Door seal for a steel control cabinet in a hall with dust and oil mist. Datum: centre of the cabinet's opening, y across, z up.

The cabinet is 600 x 300 mm outside. Along top and bottom it offers flat lips 22 mm wide. At the two ends there is only the bare edge of a 1.5 mm wall.

The door is a flat plate of the same outline. Six M5 screws at y -260, 0 and 260, z ±137 draw it down onto steel sleeves, 8 mm across and 4 mm long, so the closed gap is always 4 mm. The sleeves are loose pieces and must not fall out when the door is taken off. Two M6 pins at y ±130, z 137 also pass through the seal.

It is glued to the cabinet. Keep the opening as free as you can for wiring. One per machine, 20 a year.

The sleeves fix the closed gap at 4 mm, so I choose the foam's thickness for the squeeze: 6 mm foam is pressed by a third. That closes small waves in the sheet without bowing the door between its screws.

The seal is one frame, 600 x 300 mm outside, with no joints at the corners to leak. Along top and bottom it is 22 mm wide and covers the lips fully, which gives the glue its area. At the ends it is only 12 mm wide. There the wall's thin edge presses into the foam, and a wider band would only block the opening.

The six sleeve holes are 7.4 mm for 8 mm sleeves, so the foam grips them when the door is off. The pin holes are 6.6 mm and pass the M6 pins freely.

At 20 a year a cutting die isn't worth making, so the frame is laser cut from sheet.

CAD program (CadQuery, mm):

```python
"""Gasket, drawn unsqueezed. x = 0 is the outside of the cabinet's back wall, so the opening lies at x = 142; y and z start from the opening's centre."""

import cadquery as cq

CLEARANCE = {3: 3.4, 4: 4.5, 5: 5.5, 6: 6.6, 8: 9}
CABINET_D = 142
CABINET_L = 600
CABINET_H = 300
CABINET_LIP = 22
GASKET_T = 6
SLEEVE_D = 8


def across(size):
    return -size / 2, size / 2


def grid(us, vs):
    return [(u, v) for u in us for v in vs]


def pair(size):
    return -size, size


DOOR_BOLTS = grid((-260, 0, 260), across(CABINET_H - 26))
DOOR_PINS = [(y, DOOR_BOLTS[-1][1]) for y in pair(130)]  # the door hangs on these while its screws are out

opening = (
    cq.Workplane("YZ", origin=(CABINET_D, 0, 0))
    .rect(CABINET_L - 24, CABINET_H - 2 * CABINET_LIP)
    .extrude(GASKET_T)
    .edges("|X")
    .fillet(4)
)

holes = (
    cq.Workplane("YZ", origin=(CABINET_D, 0, 0))
    .pushPoints(DOOR_BOLTS)  # the foam keeps the sleeves captive
    .circle(SLEEVE_D / 2 - 0.3)
    .pushPoints(DOOR_PINS)
    .circle(CLEARANCE[6] / 2)
    .extrude(GASKET_T)
)

gasket = (
    cq.Workplane("YZ", origin=(CABINET_D, 0, 0))
    .rect(CABINET_L, CABINET_H)
    .extrude(GASKET_T)
    .edges("|X")
    .fillet(2)
    .cut(opening)
    .cut(holes)
)

result = gasket
```
